- Wearing surface for a conveyor belt that slides over a plywood deck. One piece covers the deck on each side of a central groove.
- Deck panel: 1,984 mm long and 409 mm wide, with a groove 11 mm wide along its middle. The next panel follows after a gap of 1 mm.
- Panel screws: from the panel's middle, at x ±300 and ±900, y ±189. Their heads lie 1 mm below the wood in countersinks 13.2 mm across, and must stay reachable.
- Belt: 400 mm wide, fabric underneath, 42 m/min in both directions. A guide rib under it, 8 mm wide, runs in the groove and may touch either side. The belt strays 1.5 mm at most.
- The sliding face lies 1 mm above the wood.
- Load: up to 150 kg of cartons; friction coefficient 0.3 at most.
- Dry, with cardboard dust. 1,800 a year.

Bare plywood would wear under a belt that rubs on it all day, so I cover it with 1 mm phenolic laminate, which is hard and smooth. A router cuts the outline and the holes, and the sheet is glued down. With all 150 kg on one piece, friction pulls 1,500 × 0.3 = 450 N over 199 × 1,984 mm, about 0.001 MPa, so the glue needs no help from screws.

Each piece is 199 mm wide and ends flush with the groove. The top edge there has a 0.7 mm bevel, so the guide rib meets no sharp corner. Both ends have the same bevel, because the belt crosses the panel joints in either direction. The outer edge stays square: it lies 204.5 mm from the middle, and the belt reaches 201.5 at most.

Four 14 mm holes clear the countersinks, so the deck screws can be turned with the facing in place. They are symmetrical about the middle of the length, so one piece, turned round, fits either side of the groove.

CAD program (OpenSCAD, mm):

```openscad
// Tail deck facing.

$fn = 96;

LENGTH = 11000;
DECK_GROOVE_W = 11;
FRAME_W = 460;
RAIL_W = 25;
RAIL_Y = FRAME_W / 2 - RAIL_W;
CAP_NOSE = 100;
RAIL_END = LENGTH / 2 - CAP_NOSE;
JOINTS_X = [600, 4800];
DECK_GAP = 1;
DECK_END = RAIL_END - 45;
DECK_PANELS = 3;  // the tail section has its own, so that the bed parts at its splices
// the hard laminate on which the belt slides
FACING_T = 1;
FACING_LEAD = 0.7;
FACING_HOLE = 14;
DECK_PITCH = (JOINTS_X[0] + DECK_END) / DECK_PANELS;
DECK_L = DECK_PITCH - DECK_GAP;
DECK_SCREWS_DX = [-900, -300, 300, 900];
DECK_SCREW_Y = 189;
DECK_W = 2 * RAIL_Y - DECK_GAP;
eps = 0.01;

// The facing's slab, bevelled along the groove and at both ends.
module bevelled_slab() {
    width = (DECK_W - DECK_GROOVE_W) / 2;
    translate([-DECK_L / 2, DECK_GROOVE_W / 2, 0])
        hull() {
            cube([DECK_L, width, FACING_T - FACING_LEAD]);
            translate([FACING_LEAD, FACING_LEAD, 0])
                cube([DECK_L - 2 * FACING_LEAD, width - FACING_LEAD, FACING_T]);
        }
}

// One lies on each side of a panel's groove; its bevelled edge leads the V-guide. Its origin is over the panel's middle.
module deck_facing() {
    difference() {
        bevelled_slab();
        for (dx = DECK_SCREWS_DX)
            translate([dx, DECK_SCREW_Y, -eps])
                cylinder(d = FACING_HOLE, h = FACING_T + 2 * eps);
    }
}

deck_facing();
```
